At the back of a robot joint's motor a hub must turn with the shaft and carry a slipping brake, an encoder ring and a small bearing. Zero is the motor's back face. The Ø20 shaft ends at 6 mm; its bearing's inner ring ends at -2.1, inside a Ø29 hole. The brake star, bore Ø24.3, lies from 2.5 to 4.0 between two 0.5 mm linings of Ø29. Behind it come a 1 mm pressure ring with two flats 22.6 apart, which must turn with the hub and follow the wear, a wave spring 1.5 high giving 85 N, and a spiral retaining ring 1.15 thick for a Ø24 shaft. The encoder ring, 22 x 28 x 2, ends at 11, as does a bearing 18 mm outside and 4 wide, which centres a Ø12 tube. Speed reaches 3,000 rpm and the brake slips at 0.9 N m. Annual quantity: 600.

One turned C45 piece keeps brake, encoder and tube bearing in line with the shaft; its bores are ground.

The Ø19.98 bore is a press fit on the shaft, and the Ø22.5 nose ends against the bearing's inner ring. A Ø29 flange, 1.3 mm thick, starts at 0.7, clear of the motor's back, and supports the first lining across its full width.

From there the barrel is Ø24. Two flats 22.4 apart drive the pressure ring. They begin at 3.0, so the ring can follow 1.5 mm; both linings together are 1 mm thick, which leaves 0.5 mm when they are gone. At the flats 1.2 mm of wall remains over the shaft.

A Ø22.9 groove, 1.3 mm wide, holds the spiral ring against the 85 N spring. The end steps down to Ø22 for the encoder ring, whose shoulder sets its place. Inside, a 0.8 mm lip stops the tube bearing, which is bonded in.

The model, in build123d:

```python
"""Brake hub 20."""

from dataclasses import dataclass
from build123d import *

EDGE = 0.3
PRESS = 0.02
BOND_PLAY = 0.02
BEARINGS = {"6700": (10, 15, 4), "6701": (12, 18, 4), "6802": (15, 24, 5), "6803": (17, 26, 5), "6804": (20, 32, 7)}  # bore, outside, width


@dataclass(frozen=True)
class Drive:
    """One size of drive module. The hub's z runs from the motor's back face, away from the motor"""
    size: int  # strain wave gear
    gap: int  # housing to next link: the width of the black band
    flange_d: int
    case_pcd: int
    case_screws: int
    body_d: int
    race_l: int  # the output bearing's length in its seat
    cup_l: float  # of the flexspline
    out_d: int
    out_pcd: int
    out_screws: int
    pilot_d: int
    mate_t: int  # flange that is screwed to the output
    tube_bearing: str
    bearing: str
    stator_d: int
    rotor_d: int
    stack: int
    nest: float  # the coils reach so far round the front bearing's boss
    tie_l: int
    tie_angles: range
    watts: int
    rated: int  # N m: what the motor gives at 3000 rpm through a gear of 70% efficiency, within the gear's limit for average torque
    peak: int
    gear_grams: int
    motor_grams: int
    gear: str
    seal_w: int
    slip_n: int  # presses the brake star's linings: at a friction of 0.4 they hold 1.4 times the level arm with 3 kg, and slip under the gear's peak torque

    tube_d = property(lambda d: BEARINGS[d.tube_bearing][0])
    shaft_d = property(lambda d: BEARINGS[d.bearing][0])
    bearing_d = property(lambda d: BEARINGS[d.bearing][1])
    bearing_w = property(lambda d: BEARINGS[d.bearing][2])
    spline_d = property(lambda d: round(d.size * 2.54, 1))
    gear_l = property(lambda d: d.race_l + d.cup_l + CAN_SPIGOT)
    can_d = property(lambda d: d.stator_d + 2 * CAN_WALL)
    tie_pcd = property(lambda d: d.stator_d + CAN_WALL)
    floor = property(lambda d: d.seal_w - CAN_SPIGOT + CAN_LIP + d.bearing_w)
    stack_z = property(lambda d: d.floor - d.nest + 1 + WINDING)
    can_l = property(lambda d: d.stack_z + d.stack + WINDING + 2 + PLATE_SPIGOT)
    rear = property(lambda d: d.gear_l + d.can_l + PLATE_T)  # back of the bearing plate
    shaft_z = property(lambda d: d.gear_l - CAN_SPIGOT - 0.5 - CAM_W)
    seat_d = property(lambda d: d.shaft_d + 2.5)  # under the rotor


D20 = Drive(size=20, gap=6, flange_d=90, case_pcd=82, case_screws=12, body_d=74, race_l=7, cup_l=30.5, out_d=58, out_pcd=48, out_screws=16, pilot_d=32,
            mate_t=7, tube_bearing="6701", bearing="6804", stator_d=60, rotor_d=40, stack=18, nest=2.5, tie_l=50,
            tie_angles=range(22, 360, 45), watts=300, rated=64, peak=107, gear_grams=980, motor_grams=305, gear="high torque", seal_w=4, slip_n=85)
CAN_WALL = 6
CAN_SPIGOT = 2
CAN_LIP = 1
WINDING = 3
CAM_W = 7
SHAFT_END = 6
PLATE_T, PLATE_SPIGOT, PLATE_LIP, PRELOAD_T = 6, 2, 1.5, 0.6
HUB_D = 24
HUB_L = 11
RING_SEAT = 22
RING_T = 2
STAR_Z = 2.5
STAR_T = 1.5
CLUTCH_D = 29
LINING_T = 0.5
PRESSURE_T = 1
HUB_FLATS = 22.4
SLIP_T = 1.5
PRESSURE_Z, PRESSURE_TRAVEL = STAR_Z + STAR_T + LINING_T, 1.5  # the ring can follow until both linings are gone, with 0.5 to spare
FLATS_Z, CLIP_Z = PRESSURE_Z - PRESSURE_TRAVEL, PRESSURE_Z + PRESSURE_T + SLIP_T
CLIP_T = 1.15
CLIP_GROOVE_D = 22.9
CLIP_GROOVE_W = 1.3
ABOVE = (Align.CENTER, Align.CENTER, Align.MIN)


def pair(span):
    return [(-span / 2, 0), (span / 2, 0)]


def chamfered(profile):
    """The corners (r, z) of a turned profile; a third number chamfers that corner."""
    points = []
    for k, (r, z, *size) in enumerate(profile):
        here = Vector(r, z)
        ends = [Vector(*profile[n % len(profile)][:2]) for n in (k - 1, k + 1)]
        points += [here + (end - here).normalized() * size[0] for end in ends] if size else [here]
    return [(p.X, p.Y) for p in points]


def half_section(profile):
    with BuildSketch(Plane.XZ) as sketch:
        with BuildLine():
            Polyline(*chamfered(profile), close=True)
        make_face()
    return sketch.sketch


def ring_profile(bore, d, length, edge=EDGE, z=0):
    corners = [(bore / 2, z), (d / 2, z), (d / 2, z + length), (bore / 2, z + length)]
    return [(*c, edge) if edge and c[0] else c for c in corners]


def brake_hub_profile(d, grinding=0):
    """Its front is pressed on the shaft. Its back holds the sealed bearing that centres the cable tube and shuts the gear's grease in."""
    _, outside, width = BEARINGS[d.tube_bearing]
    bore, seat, lip = (d.shaft_d - PRESS) / 2 - grinding, (outside + BOND_PLAY) / 2 - grinding, outside / 2 - 1.2
    nose, r, flange = -PLATE_LIP - PRELOAD_T, HUB_D / 2, STAR_Z - LINING_T
    return [(bore, nose, EDGE + grinding), (d.seat_d / 2, nose), (d.seat_d / 2, 0.7), (CLUTCH_D / 2, 0.7, EDGE), (CLUTCH_D / 2, flange), (r, flange), (r, HUB_L - RING_T),
            (RING_SEAT / 2, HUB_L - RING_T), (RING_SEAT / 2, HUB_L, EDGE), (seat, HUB_L, EDGE + grinding), (seat, HUB_L - width), (lip, HUB_L - width),
            (lip, SHAFT_END + 0.2), (bore, SHAFT_END + 0.2)]


def clip_groove_z():
    return CLIP_Z + CLIP_T - CLIP_GROOVE_W


d = D20

with BuildPart() as hub:
    revolve(half_section(brake_hub_profile(d)), Axis.Z)
    revolve(half_section(ring_profile(CLIP_GROOVE_D, HUB_D + 1, CLIP_GROOVE_W, 0, clip_groove_z())), Axis.Z, mode=Mode.SUBTRACT)
    with Locations(*[(x, 0, FLATS_Z) for x, _ in pair(HUB_FLATS + 2)]):  # they drive the pressure ring
        Box(2, HUB_D, HUB_L, align=ABOVE, mode=Mode.SUBTRACT)

result = hub.part
```
